Between a drone's body and its left front motor runs an arm; this part is its upper, load-bearing half, and a cover with the landing leg closes it from below with 1.7 mm screws 18.6 and 58 mm inboard. From the middle of the motor's seat, the motor's foot stands 3 mm down on three M2 screws on a 16 mm circle, with a 10 mm spigot, and its 25 mm bell turns from 1 mm up; the hinge axis is 82 mm inboard, leans 6° outward, and passes between lugs 10.3 mm apart that start 0.2 mm up, with a 3 mm pin, a 6.6 mm spring and a 7.6 mm cam with two 2 mm keys to be housed there. The motor lifts 3.2 N, the bracket stops the arm by a square heel on the hinge's front side and by its rear flank, six wires leave at the rear beside the hinge, and 30,000 a year are needed.

Thrust bends the arm with 3.2 N x 82 mm = 0.26 N m at the hinge. A channel open at the bottom is stiff for its mass, takes the wires and can be moulded in glass-filled nylon with the hinge and motor seat in one piece.

The channel has 1.2 mm walls. It is about 13 mm wide and 8 mm deep near the hinge, falling to 12 and 6 mm near the motor, where bending is least.

The hinge end is a barrel 12.4 mm across that fills the gap between the lugs with 0.35 mm to spare. From below, a keyed bore 4 mm deep guides the cam, and a pocket above it holds the spring under a 0.95 mm roof. One corner stays square as the stop's heel. An opening behind the barrel lets the wires out.

The motor sits in a cup 26.4 mm across with a 1.5 mm floor. The mould opens along the leaning hinge axis, so the cup's inner wall has 7° of draft: 6° for the lean and 1° for release.

The model, in CadQuery:

```python
"""Left front arm."""

import math
import cadquery as cq

WALL = 1.2
DRAFT = 1.0
RIB_DRAFT = 0.7
SHUT_DRAFT = 3.5
BOSS = 3.8
PILOT = 1.35
FRONT_ARM = 82
FRONT_SWEEP = 20
FRONT_LEAN = 6
FRONT_HINGE_Z = 0.5
BARREL_R, BARREL_H, BARREL_TOP = 6.2, 10, 1.0
PIN_D = 3
CAM_D = 7.6
KEY_W = 2
KEY_R = 4.7
CAM_OPEN = 58  # turn of the cams from the middle of their travel, arm open
FRONT_EAR_ANGLE = 136
CUP_R, CUP_SEAM, CUP_FLOOR = 13.2, -4, (-4.5, -3)
FRONT_UPPER = [(-71, 6.25, 1.4, 9.4), (-63, 6.6, 0.6, 8.6), (-21, 6.1, -3.3, 2.5), (-14.5, 6.3, -4, 0.5), (-11.5, 7.4, -4, 0.1), (-8, 9.2, -4, -0.2)]
FRONT_LOWER = [(-70.9, 6.25, 1.39, -1.2), (-66, 6.47, 0.9, -7), (-63, 6.6, 0.6, -7.3), (-21, 6.1, -3.3, -9.6), (-14.5, 6.3, -4, -10.4), (-11.5, 7.4, -4, -10.7), (-8, 9.2, -4, -11)]
FRONT_SEAMS, ROOT_SEAM = (-63, -21), -70.2
FRONT_ARM_SCREWS = (-58, -18.6)
COVER_PAD = 2.8
WIRE_EXIT = (2.6, 9.4, 2, BARREL_R + 2, -1, 8.3)  # in the back of a front arm's root, from its hinge: x, y and z
TUBE_D = 10
BASE_CIRCLE = 16
XY = cq.Plane.XY()
FRONT_HINGE_ON_ARM = cq.Plane(cq.Location((-FRONT_ARM, 0, FRONT_HINGE_Z), (0, FRONT_LEAN, 0)))
FRONT_KEY_ANGLE = FRONT_EAR_ANGLE - CAM_OPEN


def tan(degrees):
    return math.tan(math.radians(degrees))


def polar(radius, degrees):
    return radius * math.cos(math.radians(degrees)), radius * math.sin(math.radians(degrees))


def between(rows, x, column=1):
    """A column of a table, on the straight line between the rows on each side of x."""
    a, b = next(((a, b) for a, b in zip(rows, rows[1:]) if (a[0] - x) * (b[0] - x) <= 0), rows[:2] if abs(x - rows[0][0]) < abs(x - rows[-1][0]) else rows[-2:])
    return a[column] + (b[column] - a[column]) * (x - a[0]) / (b[0] - a[0])


def whole(half):
    """A symmetric outline from its right half."""
    return [*half, *((-p[0], *p[1:]) for p in half[::-1] if p[0])]


def outline(points, plane):
    """A closed outline on a plane. Its corners are rounded by a point's third number."""
    at, corners = [plane.toWorldCoords(p[:2]) for p in points], []
    for a, p, b, (_, _, r) in zip([at[-1], *at], at, [*at[1:], at[0]], points):
        u, v = (a - p).normalized(), (b - p).normalized()
        half = u.getAngle(v) / 2
        corners.append((p + u * (r / math.tan(half)), p + (u + v).normalized() * (r / math.sin(half) - r), p + v * (r / math.tan(half))) if r else (p,))
    edges = []
    for corner, following in zip(corners, [*corners[1:], corners[0]]):
        if len(corner) > 1:
            edges.append(cq.Edge.makeThreePointArc(*corner))
        edges.append(cq.Edge.makeLine(corner[-1], following[0]))
    return cq.Wire.assembleEdges(edges)


def block(x0, x1, y0, y1, z0, z1, plane=XY, draft=0.0):
    return (
        cq.Workplane(plane)
        .workplane(offset=z0)
        .moveTo((x0 + x1) / 2, (y0 + y1) / 2)
        .rect(x1 - x0, y1 - y0)
        .extrude(z1 - z0, taper=draft)
    )


def post(d, z0, z1, plane=XY, draft=0.0):
    """A round boss or core, d across at z0 and narrowing toward z1."""
    high = abs(z1 - z0)
    if draft:
        solid = cq.Solid.makeCone(d / 2, d / 2 - high * tan(draft), high)
    else:
        solid = cq.Solid.makeCylinder(d / 2, high)
    place = cq.Location(plane) * cq.Location((0, 0, z0), (1, 0, 0), 0 if z1 > z0 else 180)
    return cq.Workplane(obj=solid.moved(place))


def beam(rows, wall=0.0, bevel=1.8, past=(0.0, 0.0)):
    """Half an arm, from its seam to its top or bottom, with bevelled corners; with wall, the channel in it, which runs past its ends."""
    rings = []
    for k, (x, half, seam, far) in enumerate(rows):
        way = math.copysign(1, far - seam)
        a, b = rows[max(k - 1, 0)], rows[min(k + 1, len(rows) - 1)]
        x += past[1] * (k == len(rows) - 1) - past[0] * (k == 0)
        far = between(rows, x, 3) - way * wall * math.hypot(1, (b[3] - a[3]) / (b[0] - a[0]))
        seam = between(rows, x, 2) - way * 1.5 * bool(wall)
        lean, corner = abs(far - seam) * tan(DRAFT), bevel - 0.5 * wall
        side = [(half - wall, seam, 0), (half - wall - lean, far - way * corner, 0.8 * corner), (half - wall - lean - corner, far, 0.8 * corner)]
        rings.append(outline(whole(side), cq.Plane.named("YZ", (x, 0, 0))))
    return cq.Workplane(obj=cq.Solid.makeLoft(rings, True))


def keyed_bore(z0, z1, play, angle, plane):
    """The sliding cam's section, round with two keys."""
    r, key, half = CAM_D / 2 + play, KEY_R + play, KEY_W / 2 + play
    root = math.sqrt(r**2 - half**2)
    return (
        cq.Workplane(plane)
        .transformed(offset=(0, 0, z0), rotate=(0, 0, angle))
        .moveTo(root, -half)
        .lineTo(key, -half)
        .lineTo(key, half)
        .lineTo(root, half)
        .threePointArc((0, r), (-root, half))
        .lineTo(-key, half)
        .lineTo(-key, -half)
        .lineTo(-root, -half)
        .threePointArc((0, -r), (root, -half))
        .close()
        .extrude(z1 - z0)
    )


def barrel_bore(body, angle, plane):
    return (
        body.cut(keyed_bore(-0.1, 4, 0.12, angle, plane))
        .cut(post(CAM_D - 0.4, 3.9, BARREL_H - BARREL_TOP, plane, 2 * DRAFT))
        .cut(post(PIN_D + 0.12, 0, BARREL_H + 0.1, plane))
    )


MOTOR_SCREWS = [polar(BASE_CIRCLE / 2, a) for a in (0, 120, 240)]


def motor_seat(body):
    """The cup's pocket and floor, with the ways for the motor's screws, spigot and leads."""
    screws = cq.Workplane("XY", origin=(0, 0, -6)).pushPoints(MOTOR_SCREWS).circle(2.3 / 2).extrude(6)
    return (
        body.union(post(2 * (CUP_R - WALL) - 1, CUP_SEAM + 0.1, CUP_FLOOR[0]))
        .cut(post(2 * (CUP_R - WALL), 0, CUP_FLOOR[1], draft=FRONT_LEAN + DRAFT))
        .cut(post(2 * CUP_R + 0.2, 0, 3))
        .cut(post(TUBE_D + 0.1, -6, 0))
        .cut(screws)
        .cut(block(-10.4, -6.4, -3, 3, -6, -2).edges("|Z").fillet(1.2))
    )


def screw_seat(rows, x, lean=0):
    """Where a boss of an arm meets the pad in its cover."""
    return cq.Plane(cq.Location((x, 0, between(rows, x, 3) + COVER_PAD), (0, lean, 0)))


FRONT_SEATS = [screw_seat(FRONT_LOWER, x, FRONT_LEAN) for x in FRONT_ARM_SCREWS]


def arm_boss(body, rows, seat):
    """A boss that hangs in an arm."""
    high = between(rows, seat.origin.x + 12 * seat.zDir.x, 3) - WALL / 2 - seat.origin.z
    return body.union(post(BOSS, 0, high, seat, -RIB_DRAFT)).cut(post(PILOT, 0, 7.5, seat))


def seam_grooves(body, rows, places, lean):
    """The fine joint lines that run round a front arm; they lean with its mould's pull."""
    for x in places:

        def span(grown, half):
            return [(s, between(rows, s) + grown, between(rows, s, 2) - (0.01 if grown > 0 else 0), between(rows, s, 3) + grown) for s in (x - half, x, x + half)]

        slit = cq.Workplane(cq.Plane(cq.Location((x, 0, between(rows, x, 2)), (0, lean, 0)))).box(0.4, 30, 30)
        body = body.cut(beam(span(0.5, 1.5), bevel=1.3).cut(beam(span(-0.2, 2))).intersect(slit))
    return body


def make_right_front_arm():
    hinge, start = FRONT_HINGE_ON_ARM, FRONT_UPPER[0][0]
    room = (
        beam(FRONT_UPPER[:4], WALL, past=(-1, 1.3))
        .union(block(3, 13.4, -5.25, 5.25, -1, 8, hinge, RIB_DRAFT).faces(">Z").edges().fillet(0.8))
        .union(block(*WIRE_EXIT, hinge, SHUT_DRAFT))  # the wires leave here and wrap round the barrel
        .cut(post(2 * BARREL_R - 0.5, -6, BARREL_H, hinge))
    )

    corner = BARREL_R - 0.2
    mid = polar(corner, 135)
    arm = (
        cq.Workplane(hinge)
        .moveTo(-BARREL_R, -BARREL_R)
        .lineTo(13, -BARREL_R)
        .lineTo(13, BARREL_R)
        .lineTo(corner - BARREL_R, BARREL_R)
        .threePointArc((corner - BARREL_R + mid[0], BARREL_R - corner + mid[1]), (-BARREL_R, BARREL_R - corner))
        .close()
        .extrude(BARREL_H - 0.05, taper=RIB_DRAFT)
        .cut(cq.Workplane("YZ", origin=(start, 0, 0)).rect(60, 60).extrude(60))
        .union(beam(FRONT_UPPER))
        .union(post(2 * CUP_R, CUP_SEAM, 0, draft=DRAFT))
        .cut(room)
    )
    arm = seam_grooves(arm, FRONT_UPPER, (ROOT_SEAM, *FRONT_SEAMS), FRONT_LEAN)
    arm = motor_seat(arm)
    for seat in FRONT_SEATS:
        arm = arm_boss(arm, FRONT_UPPER, seat)
    arm = barrel_bore(arm, FRONT_KEY_ANGLE + FRONT_SWEEP, hinge)
    return arm.cut(block(5.4, 9.6, -1.2, -0.4, BARREL_H - 0.25, BARREL_H + 0.5, hinge))  # the score on the root


piece = make_right_front_arm()

other = piece.mirror("XZ").clean()

result = cq.Workplane(obj=other.val().fix())
```
